Both handles of a pair of crimping pliers need a soft cover for a hand that squeezes with 180 N all day and now and then with 500 N. One piece should serve on either handle, 100,000 a year. Measured from the cover's mouth along the handle's inner edge, the steel runs on to 92 mm. Its inner edge lies about 2 mm in from that line, deeper where one handle is waisted, and its back edge 16.3 mm at 42 mm, 13 mm at 68 mm and 12 mm at the end. It consists of two 3 mm plates with outer faces 12.3 mm apart, and rivet heads stand 0.4 mm proud. Between 74 and 86 mm both edges carry barbs 0.6 mm high. In the first 15 mm a link and a release lever move in the 6.3 mm gap between the plates and must stay free. On the waisted handle a spring lever, 6 mm thick, also lies in the gap down to 88 mm, in places only 0.4 mm inside the plates' edges and at the waist up to 7 mm outside them, and must be free to flex. The cover meets sweat and oil, and must not creep off.

I mould the grip in TPE, symmetrical about its middle plane, so the same piece turned over fits the other handle and one mould is enough.

To stay on, it is tighter than the steel: narrow lands squeeze the plates by 0.2 mm on each side, and the barbs bite into the bore's edges. Between the lands a channel clears the rivet heads. The channel has draft, so the long core can be drawn out toward the mouth.

Outside, the grip is about 19 mm thick with a crowned back. Its depth falls from 24 mm near the mouth to under 15 mm at 85 mm and then flares again, which keeps the hand from sliding off the end. A slanted bead, 20 mm thick, stops the hand at the mouth.

A slot 7 mm wide runs 15 mm down the inner edge, so the link and the release lever can move in the gap. Beyond the slot, ribs hook in behind the plates' edges, but leave the spring lever at least 0.2 mm of room where it flexes. They come closer only round its pin at 83 mm, where it hardly moves. The closed end is crowned and rounded at 2.8 mm for the palm.

The model, in FreeCAD:

```python
"""Grip."""

import FreeCAD as App
import Part
from FreeCAD import Vector
from math import cos, radians, sin, tan


def polar(r, angle, centre=(0, 0)):
    return centre[0] + r * cos(radians(angle)), centre[1] + r * sin(radians(angle))


PLATE_T, GAP = 3, 6.3  # frame and handle plates, and the room between them
FACE = GAP / 2 + PLATE_T
PLAY = 0.1
HEAD_H = 0.4
LEVER_PIN = (5.6, 5, 5.6)
GRIP_START, GRIP_STEP, GRIP_WIDTHS = -13, 14, [29.2, 24.2, 21.1, 19.6, 18.8, 17, 15, 14.6, 16.2]
GRIP_L, END_SLANT, END_R, INNER_R, BACK_R = 92.8, 14, 2.8, 3.3, 4.2
BEAD_X, BEAD_SLANT, BEAD_L, BEAD_W, BEAD_R = 2.8, 24, 29.7, 4.4, 2
GRIP_T, GRIP_TAPER, BEAD_T, END_CROWN, BEAD_CROWN = 18.8, 0.01, 20, 30, 200
SLOT_W, SLOT_L, PINCH = 7, 15, 0.2  # the slot for release lever and link, and the squeeze on each side of the steel
TANG = [(-15, 22), (42, 16.3), (68, 13), (92, 12), (89.5, 2.5), (-15, 1.6)]  # the steel inside a grip
LAND, GRIP_RIB = 1.5, 1.5
RIB_EDGE = [(-15, 20), (43, 15.9), (68, 12.6), (88.6, 11.7), (88.6, 2.9), (43, 2.4), (-15, 1.9)]
TAIL_PIN = (83.5, 7.4)
FUZZ = 1e-7  # tolerance of the booleans


def outline(corners):
    """A closed wire through corners (x, y) or (x, y, radius)."""
    points = [Vector(c[0], c[1], 0) for c in corners]
    arcs = []
    for k, corner in enumerate(corners):
        point, radius = points[k], (*corner, 0)[2]
        back = (points[k - 1] - point).normalize()
        ahead = (points[(k + 1) % len(points)] - point).normalize()
        half = back.getAngle(ahead) / 2
        start = point + back * (radius / tan(half))
        middle = point + (back + ahead).normalize() * (radius / sin(half) - radius)
        end = point + ahead * (radius / tan(half))
        arcs.append((radius, start, middle, end))
    edges = []
    last = arcs[0][3]
    for radius, start, middle, end in arcs[1:] + arcs[:1]:
        edges.append(Part.LineSegment(last, start).toShape())
        if radius:
            edges.append(Part.Arc(start, middle, end).toShape())
        last = end
    return Part.Wire(edges)


def grip_section(width, thickness, plane):
    """Flat sides, a crowned back and a nearly flat inner edge."""
    side = [(0.3, thickness / 2, INNER_R), (width - 0.9, thickness / 2, BACK_R)]
    corners = [(-0.05, 0, 40), *side, (width + 0.1, 0, 16), *[(y, -z, r) for y, z, r in reversed(side)]]
    wire = outline(corners)
    wire.Placement = plane
    return wire


def across(x, slant=0, offset=0):
    return App.Placement(
        Vector(*polar(offset, slant, (x, 0)), 0),
        App.Rotation(
            Vector(*polar(1, slant + 90), 0),
            Vector(0, 0, 1),
            Vector(*polar(1, slant), 0),
            "ZXY",
        ),
    )


def make_grip_bore():
    """Narrow lands and ribs grip each plate; the drafted channel between the lands clears the rivets."""
    def inset(by):
        return Part.Face(outline([(x, y - by) for x, y in TANG[:4]] + [(x, y + by) for x, y in TANG[4:]]))

    def roof(x):
        return Vector(x, 0, FACE + HEAD_H + PLAY + GRIP_TAPER * (GRIP_L - x))

    start, end = TANG[0][0], TAIL_PIN[0] + LEVER_PIN[0] / 2 + 1
    corner = Vector(start, 0, FACE - PINCH)
    channel_side = Part.Face(
        Part.makePolygon([corner, Vector(end, 0, FACE - PINCH), roof(end), roof(start), corner])
    ).extrude(Vector(0, GRIP_L, 0))
    channel = inset(LAND).extrude(Vector(0, 0, FACE + PLATE_T)).common([channel_side], FUZZ)
    rib_room = Part.makeBox(GRIP_L, BEAD_L, GRIP_RIB, Vector(SLOT_L, 0, GAP / 2 + PINCH - GRIP_RIB))
    ribs = Part.Face(outline(RIB_EDGE)).extrude(Vector(0, 0, FACE - PINCH))
    half = (
        inset(PINCH)
        .extrude(Vector(0, 0, FACE - PINCH))
        .cut([rib_room], FUZZ)
        .fuse([ribs], FUZZ)
        .fuse([channel], FUZZ)
        .removeSplitter()
    )
    slot = Part.makeBox(2 * SLOT_L, SLOT_W, SLOT_W, Vector(-SLOT_L, -SLOT_W / 2, -SLOT_W / 2))
    other_half = half.mirror(Vector(0, 0, 0), Vector(0, 0, 1))
    return half.fuse([other_half], FUZZ).fuse([slot], FUZZ).removeSplitter()


def crown(plane, radius):
    """A barrel that touches the plane: an end that is trimmed to it has draft to both sides."""
    a = Vector(-GRIP_L, radius, -radius)
    b = Vector(-GRIP_L, -radius, -radius)
    far_a = Vector(-GRIP_L, radius, -5 * radius)
    far_b = Vector(-GRIP_L, -radius, -5 * radius)
    profile = Part.Wire([
        Part.Arc(a, Vector(-GRIP_L, 0, 0), b).toShape(),
        Part.LineSegment(b, far_b).toShape(),
        Part.LineSegment(far_b, far_a).toShape(),
        Part.LineSegment(far_a, a).toShape(),
    ])
    barrel = Part.Face(profile).extrude(Vector(2 * GRIP_L, 0, 0))
    barrel.Placement = plane
    return barrel


bead = (
    Part.Face(grip_section(BEAD_L, BEAD_T, across(BEAD_X, BEAD_SLANT, BEAD_W / 2)))
    .extrude(Vector(*polar(-2 * BEAD_W, BEAD_SLANT), 0))
    .common([crown(across(BEAD_X, BEAD_SLANT, -BEAD_W / 2), -BEAD_CROWN)], FUZZ)
)
bead_ends = sorted(bead.Faces, key=lambda f: f.Area)[-2:]
bead = bead.makeFillet(BEAD_R, [edge for face in bead_ends for edge in face.Edges])

sections = [
    grip_section(width, GRIP_T - GRIP_TAPER * k * GRIP_STEP, across(GRIP_START + k * GRIP_STEP))
    for k, width in enumerate(GRIP_WIDTHS)
]
# the inner half of the mouth is stepped back, so that its edge ends well inside the bead
step = Part.makeBox(GRIP_L + BEAD_L / 2, 2 * GRIP_L, BEAD_W / 8, Vector(-GRIP_L, -GRIP_L, -BEAD_W / 8))
mouth = Part.makeBox(2 * GRIP_L, 2 * GRIP_L, GRIP_L, Vector(-GRIP_L, -GRIP_L, -GRIP_L)).cut([step], FUZZ)
mouth.Placement = across(BEAD_X, BEAD_SLANT)
grip = (
    Part.makeLoft(sections, True, False, False, 8)
    .cut([mouth], FUZZ)
    .common([crown(across(GRIP_L, -END_SLANT), END_CROWN)], FUZZ)
)
grip_end = max(grip.Faces, key=lambda f: f.CenterOfMass.x)
grip = grip.makeFillet(END_R, grip_end.Edges)
grip = grip.fuse([bead], FUZZ).cut([make_grip_bore()], FUZZ)

result = grip
Part.show(result)
```
